Carries 35 A from a wire clamp down to a ceramic circuit. Datum: centre of the base plate's underside, Y up, Z forward.

- Clamp: M3.5 screw at (-5.2, -37.8), pressing two wires down with 2,300 N. Wire face no higher than Z 15.5.
- Housing deck, which supports it: Z 13.5. A nut below it pulls up.
- Round post to pass: 11.5 mm across, at (0, -23.8).
- Housing's side wall, beside the way down to the ceramic: X -8.6, below the deck.
- At Y -32: a wall out to X -4.8 and a snap hook from X -9.35.
- A housing post at Y -30, out to X -5.3, will hold it down.
- Solder to: copper at Z 3.73, X -7.4 to -3.5, Y -14.5 to -9.3.
- Circuit board: edge at Y -14.9, Z 8.2 to 9.2.
- The opposite terminal mirrors it; 9 mm between them where they leave the resin at Z 13.
- 50,000 a year.

The current has to go from the clamp, round a post and down to the ceramic without a joint, so it is one bent piece of copper. Filling the 2 mm between deck and wire face gives the most section.

The pad is 8.8 x 7.6 mm with a 3.8 mm hole for the screw. An arm 3.75 mm wide threads between the wall and the snap hook, and a round cut clears the post by 0.2 mm. Then the strip turns down, 0.3 mm short of the board's edge.

The riser stays outside X -4.6, which keeps the two terminals 9.2 mm apart. Lower down it jogs inwards so that the toe, 3.5 mm wide, lies within its copper. The toe is the narrowest section: 3.5 x 2 = 7 mm², or 5.0 A/mm².

The inside bend radius is 1.6 mm. A progressive die pierces, notches and bends it; tin helps the solder and the wire contact.

The model, in CadQuery:

```python
"""Terminal L1."""

import cadquery as cq

WIDTH, MOUNT_PITCH = 22.5, 47.6  # the standard solid state relay's two M4 fixing holes
CLEAR = 0.3
MOUNTS = [(0, -MOUNT_PITCH / 2), (0, MOUNT_PITCH / 2)]
FRONT = 27
WELL_OD = 11.3
POLE_X, POLE_Y = 5.2, 37.8
POLES = [(x, y) for y in (-POLE_Y, POLE_Y) for x in (-POLE_X, POLE_X)]  # L1, T1, A1, A2
BARB_X = 9.35
PLATE_T = 2.5
CERAMIC = (16.8, 31, 0.63)
FOIL_T = 0.3
LAND_TOP = PLATE_T + 2 * FOIL_T + CERAMIC[2]
WELL_CLEAR = WELL_OD + 0.6
TERMINAL_FACE, PAD_W, PAD_L, TERMINAL_HOLE = 15.5, 8.8, 7.6, 3.8
ARM = (5.4, BARB_X - 0.2)  # between the wire stop's foot and the barb's way in
LOAD_T, LOAD_R, RISER_Y, TOE_Y = 2, 1.6, -16.2, -9.8
LOAD_TAIL, LOAD_TOE, JOG_Z = (4.6, 8.3), (3.7, 7.2), (8.5, 11)  # the risers leave the resin 9.2 apart; the toes lie within their lands
LOAD_PATH = [(-POLE_Y - PAD_L / 2, TERMINAL_FACE - LOAD_T / 2), (RISER_Y, TERMINAL_FACE - LOAD_T / 2),
             (RISER_Y, LAND_TOP + LOAD_T / 2), (TOE_Y, LAND_TOP + LOAD_T / 2)]
BATH_L = 57
BLOCK_Y = 33.1
STAKE_Y = 30


def bent_strip(path, width, thickness, radius):
    """A strip along Y, bent up and down."""
    (start, top), (riser, _), (_, bottom), (end, _) = path
    t = thickness / 2
    outer = [(riser + t, top + t), (riser - t, bottom - t)]
    inner = [(riser + t, bottom + t), (riser - t, top - t)]

    def bends(corners):
        first, second = [cq.selectors.NearestToPointSelector((0, y, z)) for y, z in corners]
        return first + second

    return (
        cq.Workplane("YZ", origin=(-width / 2, 0, 0))
        .polyline([(start, top + t), outer[0], inner[0], (end, bottom + t),
                   (end, bottom - t), outer[1], inner[1], (start, top - t)])
        .close()
        .extrude(width)
        .edges(bends(outer)).fillet(radius + thickness)
        .edges(bends(inner)).fillet(radius)
    )


def terminal_plan(tail, shoulder, end):
    """A terminal from the front: the pad, an arm round the screw well as far as the shoulder, and a tail."""
    inner, outer, start, well = POLE_X - PAD_W / 2, POLE_X + PAD_W / 2, LOAD_PATH[0][0], -MOUNT_PITCH / 2
    plan = (
        cq.Workplane("XY", origin=(0, 0, JOG_Z[0]))
        .polyline([(inner, start), (outer, start), (outer, start + PAD_L), (ARM[1], -BLOCK_Y), (ARM[1], -STAKE_Y), (outer, -BATH_L / 2),
                   (outer, shoulder - 1.5), (tail[1], shoulder), (tail[1], end), (tail[0], end), (tail[0], well),
                   (ARM[0], well - 1), (ARM[0], start + PAD_L), (inner, start + PAD_L)])
        .close()
        .extrude(FRONT)
        .edges("|Z")
        .filter(lambda e: e.Center().y < start + PAD_L + CLEAR)
        .fillet(0.8)
    )
    holes = (
        cq.Workplane("XY", origin=(0, 0, JOG_Z[0]))
        .pushPoints([MOUNTS[0]]).circle(WELL_CLEAR / 2).extrude(FRONT)
        .pushPoints([POLES[1]]).circle(TERMINAL_HOLE / 2).extrude(FRONT)
    )
    return plan.cut(holes)


def terminal(path, thickness, radius, tail, toe):
    plan = terminal_plan(tail, path[1][0] - radius - thickness / 2, 0)
    foot = (
        cq.Workplane("XY")
        .center(sum(toe) / 2, 0)
        .box(toe[1] - toe[0], BATH_L, JOG_Z[1], centered=(True, True, False))
    )
    return plan.union(foot).intersect(bent_strip(path, WIDTH, thickness, radius))


LOAD = (LOAD_PATH, LOAD_T, LOAD_R, LOAD_TAIL, LOAD_TOE)

result = terminal(*LOAD).mirror("YZ")
```
